Fat from a grill's bowl falls through a 40 mm drain into a pan that the user pulls out to the left and empties. It must hold at least 0.25 l. Datum: the drain's axis and the top of the two rails that carry the pan.

- Rails: 10 mm wide, running left to right, centred 67 mm in front of and behind the axis. Each has a sprung hump starting 70.6 mm to the left and right, which keeps the pan in place.
- Above the rails, ribs leave 1.2 mm for whatever lies on them. Side ribs leave 145 mm across.
- A stop stands 70.2 mm to the right.
- Way out: about 160 mm left between feet 165 mm apart, then down. A crossbar stands 310 mm left of the axis.

Hot fat, rain and washing-up. 30,000 a year.

The pan is drawn in one stroke from 0.6 mm stainless 304, which needs no coating against fat and washing.

Its flange, 140 x 144 mm, lies on the rails between the humps, with 0.6 mm of play under the upper ribs. The hollow between the rails is about 114 x 118 mm inside its rounded brim and 30 mm deep. That holds about 0.3 l.

One stroke asks for an easy shape: the walls slope 15°, the corners have 28 mm radius at the top, and the bottom edge is rounded to 8 mm.

To the left the flange runs on as a pull lip, 72 mm wide and 38 mm long. Its end steps down 10 mm, so that fingers can find it below the bowl. Drawn out 160 mm, the lip still stops about 40 mm short of the crossbar, and the pan can be lowered. The trimmed edge is polished to dull it.

The model, in CadQuery:

```python
"""Drip pan."""

from math import atan2, radians, tan
import cadquery as cq

PAN_HALF = (70, 72)
PAN_DEPTH = 30
PAN_SHEET = 0.6
PAN_TAB = (38, 36)
PAN_LIP = 10


def oblong(x, y, radius, inset, z):
    """A rounded rectangle of half sizes x and y, moved inward by inset, at height z."""
    sketch = cq.Sketch().rect(2 * (x - inset), 2 * (y - inset)).vertices().fillet(radius - inset)
    return sketch.moved(cq.Location((0, 0, z)))


def pan_form(inset):
    """All that lies above the pan's underside, or with the sheet's inset above its inside; the step on the left is the lip that it is drawn by."""
    x, y = (half - 13 for half in PAN_HALF)
    rim = inset * tan(radians(37.5))
    floor = rim + PAN_DEPTH * tan(radians(15))
    basin = (
        cq.Workplane("XY")
        .placeSketch(oblong(x, y, 28, floor, inset - PAN_DEPTH), oblong(x, y, 28, rim, inset))
        .loft(ruled=True)
        .faces("<Z").edges().fillet(8 - inset)
    )

    # the sheet's inset moves both corners of the step alike
    step = 14 - PAN_HALF[0] - PAN_TAB[0] - inset * tan(atan2(PAN_LIP, 4) / 2)
    low = inset - PAN_LIP
    above = (
        cq.Workplane("XZ")
        .polyline([(130, 25), (130, inset), (step, inset), (step - 4, low), (-160, low), (-160, 25)])
        .close()
        .extrude(130, both=True)
        .edges(cq.selectors.NearestToPointSelector((step, 0, inset))).fillet(3 + inset)
        .edges(cq.selectors.NearestToPointSelector((step - 4, 0, low))).fillet(3 + PAN_SHEET - inset)
    )

    return (
        above.union(basin)
        .edges(cq.selectors.BoxSelector((-x - 1, -y - 1, inset - 0.01), (x + 1, y + 1, inset + 0.01)))
        .fillet(4 + inset)
    )


(x, y), (reach, half) = PAN_HALF, PAN_TAB
blank = (
    cq.Workplane("XY", origin=(0, 0, -50))
    .polyline([
        (x, y), (-x, y), (-x, half), (-x - reach, half),
        (-x - reach, -half), (-x, -half), (-x, -y), (x, -y),
    ])
    .close()
    .extrude(55)
    .edges("|Z").fillet(5)
)

result = pan_form(0).cut(pan_form(PAN_SHEET)).intersect(blank)
```
